Here a motor's wires meet the customer's cables. Datum: centre of the floor's outer face; x toward the cables, z into the box.

- Floor: sits on the motor's neck over a gasket, with M5 screws at (20, ±20.5) and (-42, ±20.5). Leads enter through a grommet for a 30 mm hole at (6, 0).
- Units on M4 screws, seated at z = 14 so that wires can run beneath: (-17, ±9), (-36, 38), (8, 38), (-2, -38). They reach from y -50 to 48.
- Earth screws M4, also at z = 14: (36, 37) and (33, 0).
- Two M16x1.5 cable glands in the +x wall, at y ±15, z = 17.
- A gasketed lid at z = 32, with M5 screws at (±48, ±48).

IP54; someone may pull on the cables. 10,000 a year.

The units span 98 mm in y, so the inside is 105 mm square and the outside 111, with 3 mm walls. With seven posts and many holes, die casting in A380 forms nearly everything in one shot. Only the threads and the glands' seats are machined.

The posts are 9.4 mm across at the foot and stand 11 mm above the inside of the floor. Their M4 holes stop 2 mm above the outer face, so the floor stays tight.

A 3 mm wall would hold only two turns of the glands' thread. A pad inside that wall gives about 6 mm, or four turns.

The lid's screws enter solid corners outside the sealed room. Such lumps would shrink and leave pores, so they are cored out from below to z = 15, just under the screw holes. Draft is 1.5° outside and 2° inside.

The part in build123d (millimetres):

```python
"""Terminal box."""

from build123d import *

PITCH = {4: 0.7, 5: 0.8, 6: 1, 8: 1.25, 12: 1.75}
TAP_DEPTH = {4: 9.5, 5: 11.5, 6: 11, 8: 15, 12: 28}
DRAFT = 1.5
NECK_Y = 256
NECK_L = 76
NECK_SCREWS = [(a, b) for a in (-31, 31) for b in (-20.5, 20.5)]
BOX = 111
BOX_Y = 305
BOX_H = 32
BOX_WALL = 3
POST = 14
LID_SCREWS = [(a, b) for a in (-48, 48) for b in (-48, 48)]
BOX_SCREWS = [(NECK_Y + NECK_L / 2 - BOX_Y + a, b) for a, b in NECK_SCREWS]
BOARD, RECTIFIER, SENSOR_BLOCK, EARTH, BOND = (-17, 0), (-14, 38), (-2, -38), (36, 37), (33, 0)  # y points down on the motor: mains below, the thermistor's circuit above
BUSH = (6, 0)
BUSH_D = 30
POSTS = [(BOARD[0], -9), (BOARD[0], 9), (RECTIFIER[0] - 22, RECTIFIER[1]), (RECTIFIER[0] + 22, RECTIFIER[1]), SENSOR_BLOCK]
GLANDS = [Location((BOX / 2 - 1, b, 17), (0, 90, 0)) for b in (-15, 15)]  # M16x1.5


def turned(profile, radius=0):
    """A body of revolution about z from corners (r, z) or (r, z, fillet); radius rounds all of them."""
    with BuildPart() as body:
        with BuildSketch(Plane.XZ) as section:
            Polygon(*[p[:2] for p in profile], align=None)
            for r, z, size, *_ in [(*p, radius) for p in profile]:
                if r and size:
                    fillet(section.vertices().sort_by_distance((r, z))[0], size)
        revolve(axis=Axis.Z)
    return body.part


def tube(inner, outer, length, z=0):
    return turned([(inner / 2, z), (outer / 2, z), (outer / 2, z + length), (inner / 2, z + length)])


def drafted(outline, height, angle):
    """An outline raised along z, narrowing by the draft angle."""
    with BuildPart() as body:
        extrude(outline, height)
        draft(body.faces().filter_by(Axis.Z, reverse=True), Plane.XY, angle)
    return body.part


def tapped(d):
    """A blind tapped hole down from z = 0, drilled two pitches deeper than its thread."""
    core, depth, end = round(d - PITCH[d] + 0.01, 1) / 2, TAP_DEPTH[d], TAP_DEPTH[d] + 2 * PITCH[d]
    return turned([(0, 0), (d / 2, 0), (d / 2, -depth), (core, -depth), (core, -end), (0, -end - 0.6 * core)])


def cored(depth):
    """The cored lead of an M5 hole in a die casting, down from z = 0."""
    return turned([(0, 0), (1.95, 0), (1.4, -depth), (0, -depth)])


def room(length, width, screws, reach):
    """The inside of a box whose corners are filled for screws."""
    with BuildSketch() as inside:
        Rectangle(length, 2 * (abs(screws[0][1]) - reach))
        Rectangle(2 * (abs(screws[0][0]) - reach), width)
        fillet(inside.vertices().filter_by(lambda v: abs(v.X) < length / 2 - 1 and abs(v.Y) < width / 2 - 1), reach)
        fillet(inside.vertices().filter_by(lambda v: abs(v.X) > length / 2 - 0.01 or abs(v.Y) > width / 2 - 0.01), 2)
    return inside.sketch


def tray(depth):
    """The shell of the terminal box or its lid, from the rim at z = 0 upward."""
    with BuildPart() as shell:
        with BuildSketch():
            RectangleRounded(BOX, BOX, 6)
        extrude(amount=depth, taper=DRAFT)
        fillet(shell.edges().group_by(Axis.Z)[-1], 1.5)
        add(drafted(room(BOX - 2 * BOX_WALL, BOX - 2 * BOX_WALL, LID_SCREWS, 5), depth - BOX_WALL, 2), mode=Mode.SUBTRACT)
        fillet(shell.edges(Select.LAST).group_by(Axis.Z)[-1], 0.8)
    return shell.part


def box_holes():
    with BuildPart() as holes:
        with BuildSketch(Plane.XY.offset(BOX_WALL)):
            with Locations(BUSH):
                Circle(BUSH_D / 2)
            with Locations(*BOX_SCREWS):
                Circle(2.9)
        extrude(amount=-BOX_WALL, taper=3)
    return holes.solids()


def terminal_box_casting():
    with BuildPart() as box:
        add(Location((0, 0, BOX_H), (180, 0, 0)) * tray(BOX_H))
        with BuildSketch(), Locations(*POSTS, EARTH, BOND):
            Circle(4.8)
        extrude(amount=POST, taper=2)
        with BuildSketch(Plane.XY.offset(2)), Locations((BOX / 2 - 4.5, 0)):  # thread for the glands
            RectangleRounded(6, 56, 1.5)
        extrude(amount=BOX_H - 4, taper=2)
        add(box_holes(), mode=Mode.SUBTRACT)
        with Locations(*[(*p, BOX_H) for p in LID_SCREWS]):
            add(cored(12), mode=Mode.SUBTRACT)
        with BuildSketch(), GridLocations(BOX, BOX, 2, 2):  # corners cored out under the threads
            RectangleRounded(20, 20, 3)
        extrude(amount=15, taper=3, mode=Mode.SUBTRACT)
    return box.part


with BuildPart() as box:
    add(terminal_box_casting())
    with Locations(*[(*p, POST) for p in POSTS + [EARTH, BOND]]):
        add(tapped(4), mode=Mode.SUBTRACT)
    with Locations(*[(*p, BOX_H) for p in LID_SCREWS]):
        add(tapped(5), mode=Mode.SUBTRACT)
    with Locations(*GLANDS):
        add([tube(0, 16, 8, -8), tube(0, 23, 2)], mode=Mode.SUBTRACT)

result = box.part
```
